Cover the hub of a drone's folding propeller, which turns at up to 5,500 rpm in rain and sun. Measured forward from the step of a 35 mm hub flange, a 31.7 mm collar stands 2 mm high, a bar 16 mm wide and 63 mm long crosses the hub from 2 to 10 mm and carries the blades, a 13 mm lock nut on a 16 mm washer ends at 20.8 mm, and the shaft ends at 22 mm with an M3 thread 7 mm deep; the cover must come off with a single screw to reach the nut, and 120 a year are needed.

The load is slight. The slot for the blade bar parts the skirt into two legs, 10.3 mm long and 1.5 mm thick. At 5,500 rpm the 35 mm rim moves at 10 m/s, and the legs' own mass pulls them outward with about 0.008 MPa. Reckoned as flat strips held at the front, they bend at 0.0083 × 10.3² / 2 × 6 / 1.5² = 1.2 MPa, where sintered nylon bears over 40. Sintered PA12 is light and forms the hollow nose with its inner post in one piece.

The skirt continues the hub's 35 mm diameter. Its 32 mm bore slides over the collar with 0.3 mm of play, which centres it. A slot 16.6 mm wide runs right across and clears the blade bar by 0.3 mm on each side and in front.

One M3 × 12 screw, sunk in the tip, passes through a 10 mm post and takes 5 mm of the shaft's thread. The post stops 0.1 mm short of the shaft's end. The rim therefore seats on the flange first, and the screw holds it there. Inside, the cavity widens behind the tip to clear the nut and washer.

The model, in CadQuery:

```python
"""Spinner. z points forward, and the step of the hub's flange lies at z = 13."""

import cadquery as cq

CLEAR = {2: 2.4, 2.5: 2.9, 3: 3.4, 4: 4.5, 5: 5.5}
STUD_END = 35
SPINNER_D, SPINNER_BORE, SPINNER_TIP, SPINNER_SEAT = 35, 32, 47, 42
ADAPTER_Z = (6, 13, 15)
YOKE = 8
YOKE_WIDTH = 16


r, rim, shoulder = SPINNER_D / 2, ADAPTER_Z[1], ADAPTER_Z[2] + YOKE
spinner = (
    cq.Workplane("XZ")
    .moveTo(r, rim)
    .lineTo(r, shoulder)
    .tangentArcPoint((4.5, SPINNER_TIP), relative=False)
    .lineTo(3.2, SPINNER_TIP)
    .lineTo(3.2, SPINNER_SEAT)
    .lineTo(CLEAR[3] / 2, SPINNER_SEAT)
    .lineTo(CLEAR[3] / 2, STUD_END + 0.1)
    .lineTo(5, STUD_END + 0.1)
    .lineTo(5, 40)
    .lineTo(9.5, 39)
    .lineTo(14, 32)
    .lineTo(SPINNER_BORE / 2, shoulder + 1)
    .lineTo(SPINNER_BORE / 2, rim)
    .close()
    .revolve(360, (0, 0), (0, 1))
)
slot = cq.Workplane("XY").box(
    2 * SPINNER_D, YOKE_WIDTH + 0.6, shoulder + 0.3, centered=(True, True, False)
)

result = spinner.cut(slot)
```
